- Purpose: carries a removable tap on the flat wall of a blown HDPE carboy and leads the liquid out.
- Datum: outer face of the wall, which is 3 mm thick with a 25 mm hole; distances run outward.
- Lock nut: female thread, 1-1/8 in, 12 per inch, engaging from 12.5 mm. Its 34 mm wide end stands at 5.5 mm when tight, and must not be drawn more than 0.8 mm further.
- Tap inlet: its mouth, a ring of 22.8 to 24.8 mm diameter, is clamped at 23 mm. Behind it are a 21.6 mm socket, 5.9 mm deep, then an 18.5 mm bore to 33.5 mm.
- Seal: an O-ring, 17 × 2.5, which stays here when the tap is off.
- Loads: 260 N clamp; 50 N upward, 64 mm out.
- The valve beyond opens 52 mm²; do not throttle it.
- 20,000 a year; must never leak at the wall.

A joint that never leaks in an HDPE wall is best welded, so the boss is HDPE too. Its pilot, 25.2 to 25.3 mm across, is spin-welded into the 25 mm hole, and a groove under the flange takes the flash. Four notches in the 36 mm flange drive it in the welder. They also hold it while the injection mould's cavity unscrews, which leaves the nipple without a seam under the O-ring.

The 17.7 mm nipple stretches the ring 4%. In the 21.6 mm socket the ring has 1.95 mm of height, a squeeze of about 20%. A 21.3 mm step and a low bead hold it in a 3.4 mm groove.

A step at 4.7 mm stops the nut after 0.8 mm of overtightening. The port is 11 mm, or 95 mm², well above the valve's 52.

The 50 N load gives 3.2 N m at the pilot, about 4 MPa.

The part in build123d (millimetres):

```python
"""Boss."""

from build123d import *

WALL = 3
BOSS_THREAD = 28.58
OUTLET_D, FLANGE_D, FLANGE_T, BOSS_CORE = 25, 36, 3, 21
SHOULDER_S, NIPPLE_D, NIPPLE_L, PORT_D = 23, 17.7, 10, 11
STEP_L, NIPPLE_BEAD = 2.5, 0.24  # the inlet ring is stretched 4% on the nipple, in the groove between this step and this bead
DOGS, DOG_W, DOG_DEPTH = 4, 4, 1.5  # notches that hold the boss while its cavity unscrews, and drive it in the spin welder
MELT, TRAP = 0.15, 1  # a side: the interference of a welded shear joint, and the groove that takes its flash
GROOVE_W = 3.4
PLAY = 0.15  # a side, in the guides next to the rings
NUT_S = 5.5
NUT_R = 16.4
NUT_STOP = NUT_S - 0.8  # overtightened, the nut lands on a step of the boss before its hooks can jump
SOCKET_D = 21.6


def section(*corners):
    """Half section about Z, through corners (r, z) or (r, z, fillet radius)."""
    with BuildSketch(Plane.XZ) as half:
        Polygon(*[corner[:2] for corner in corners], align=None)
        for r, z, *radius in corners:
            if radius:
                fillet(half.vertices().sort_by_distance((r, z))[0], radius[0])
    return half.sketch


thread, nipple, tip = BOSS_THREAD / 2, NIPPLE_D / 2, SHOULDER_S + NIPPLE_L
pilot, flange, step, groove = OUTLET_D / 2 + MELT, FLANGE_D / 2, SOCKET_D / 2 - PLAY, SHOULDER_S + STEP_L
with BuildPart() as boss:
    revolve(section(
        (BOSS_CORE / 2, -WALL - 1), (pilot - 0.6, -WALL - 1), (pilot - 0.05, -WALL), (pilot, TRAP, 0.4), (pilot + TRAP, TRAP, 0.4), (pilot + TRAP + 0.2, 0),
        (flange - 0.1, 0), (flange, FLANGE_T), (NUT_R, FLANGE_T), (NUT_R - 0.1, NUT_STOP), (thread, NUT_STOP, 0.4), (thread, SHOULDER_S - 1), (thread - 1, SHOULDER_S),
        (step, SHOULDER_S), (step - 0.05, groove, 0.3), (nipple + 0.02, groove, 0.3), (nipple - 0.02, groove + GROOVE_W - 0.4),
        (nipple + NIPPLE_BEAD, groove + GROOVE_W), (nipple + NIPPLE_BEAD - 0.03, tip - 2), (nipple - 0.7, tip),
        (PORT_D / 2, tip), (PORT_D / 2 + 0.2, SHOULDER_S - 1.5), (BOSS_CORE / 2 - 0.4, SHOULDER_S - 4, 1)), Axis.Z)
    with BuildSketch(), PolarLocations(flange, DOGS, 180 / DOGS):
        RectangleRounded(2 * DOG_DEPTH, DOG_W, 0.6)
    extrude(amount=FLANGE_T, mode=Mode.SUBTRACT)

result = boss.part
```
